The last gear of a small robot's wheel drive turns the axle. Measure z along the axle from the shoulder that it sits against.

- Mating pinion: 12 teeth, module 0.5, 20 degrees, profile shift +0.3, on a centre distance of 12.75. Its teeth run from z -1.0 to 3.0. The reduction is 3.25:1.
- Axle: a 3.1 mm square, 4 long from the shoulder, with its corners rounded to 4 across. The gear slips on by hand.
- A bearing's face at z 4.45 keeps the gear on, with about 0.15 end play. It lies at the bottom of a round recess, 7.6 across, in the gear cover, whose inner face is at z 3.45.
- Another gear turns under it, with its top at z -1.0, so nothing may project below the shoulder.
- Torque: 0.18 N m when the motor stalls, a fifth of that in play.
- Greased once, then closed for life; quiet enough for a classroom.
- 4,000 a year, in a mould without slides.

Ratio and centre distance settle the teeth: 39 of module 0.5, with a shift of -0.3 to match the pinion's +0.3. Moulded acetal runs quietly on little grease and suits 4,000 a year.

The teeth are 3 wide, as far as the pinion reaches. At stall they carry 0.18/0.00975 = 18.5 N. With a form factor of about 0.35 that is 18.5/(3 × 0.5 × 0.35) = 35 MPa, against a yield of some 60.

A 7 mm hub carries on to z 4.3, which leaves the 0.15 end play and lets the whole length of the square drive. It clears the cover's recess by 0.3 all round. The square hole is 3.16, a slip fit.

From below, a ring-shaped hollow 1.3 deep thins the web to 1.7, so that it cools evenly with the rim. The mould's gate lies on the hollow's floor, where its stub can't touch the gear beneath.

The model, in FreeCAD:

```python
"""Output gear. It slips over the shaft's square and stops on the collar."""

import math
import FreeCAD as App
import Part
from FreeCAD import Vector

DRAFT = 1  # degrees, on mouldings
MODULE, PRESSURE_ANGLE, SHIFT, BACKLASH, ROOT_ROUND = 0.5, 20, 0.3, 0.08, 0.12
OUTPUT_TEETH = 39
OUTPUT_FACE = 3
OUTPUT_L = 4.3
GEAR_HUB_D = 7
GEAR_WEB_D = 15.6
GEAR_WEB = 1.7
COLLAR_D = 4
SQUARE = 3.1
RUNNING = 0.2
SLIP_FIT = 0.06


def teeth(count, shift, phase=0.0):
    """The section of an involute spur gear, with a tooth at phase degrees from +x."""
    pitch, angle = MODULE * count / 2, math.radians(PRESSURE_ANGLE)
    base, root, tip = pitch * math.cos(angle), pitch - MODULE * (1.25 - shift), pitch + MODULE * (1 + shift)
    thick = MODULE * (math.pi / 2 + 2 * shift * math.tan(angle)) - BACKLASH / 2

    def flank(k, side, r):
        roll = math.acos(min(base / r, 1))
        turn = math.radians(phase + 360 * k / count) + side * (thick / (2 * pitch) + math.tan(angle) - angle - math.tan(roll) + roll)
        return Vector(r * math.cos(turn), r * math.sin(turn), 0)

    radii, foot, edges = (base, (base + tip) / 2, tip), root + ROOT_ROUND, []
    for k in range(count):
        edges += [Part.LineSegment(flank(k, -1, foot), flank(k, -1, base)).toShape(),
                  Part.Arc(*[flank(k, -1, r) for r in radii]).toShape(),
                  Part.LineSegment(flank(k, -1, tip), flank(k, 1, tip)).toShape(),
                  Part.Arc(*[flank(k, 1, r) for r in radii[::-1]]).toShape(),
                  Part.LineSegment(flank(k, 1, base), flank(k, 1, foot)).toShape(),
                  Part.Arc(flank(k, 1, foot), flank(k + 0.5, 0, root), flank(k + 1, -1, foot)).toShape()]
    return Part.Face(Part.Wire(edges))


def boss(d, root, tip):
    """A round boss, d across at its root, that narrows toward its tip."""
    narrow = d / 2 - (tip - root) * math.tan(math.radians(DRAFT))
    return Part.makeCone(d / 2, narrow, tip - root, Vector(0, 0, root))


def gear_hollow(hub, face):
    """The ring that cores a gear to an even web from below; the gate's stub lies in it, clear of the next gear."""
    depth = face - GEAR_WEB
    return Part.makeCylinder(GEAR_WEB_D / 2, depth).cut(Part.makeCylinder(hub / 2, depth))


gear = teeth(OUTPUT_TEETH, -SHIFT).extrude(Vector(0, 0, OUTPUT_FACE))
gear = gear.cut(gear_hollow(GEAR_HUB_D, OUTPUT_FACE))
gear = gear.fuse(boss(GEAR_HUB_D, OUTPUT_FACE, OUTPUT_L)).removeSplitter()

side = SQUARE + SLIP_FIT
bore = Part.makeBox(side, side, OUTPUT_L, Vector(-side / 2, -side / 2, 0))
bore = bore.common(Part.makeCylinder((COLLAR_D + RUNNING) / 2, OUTPUT_L))
gear = gear.cut(bore)

result = gear
Part.show(result)
```
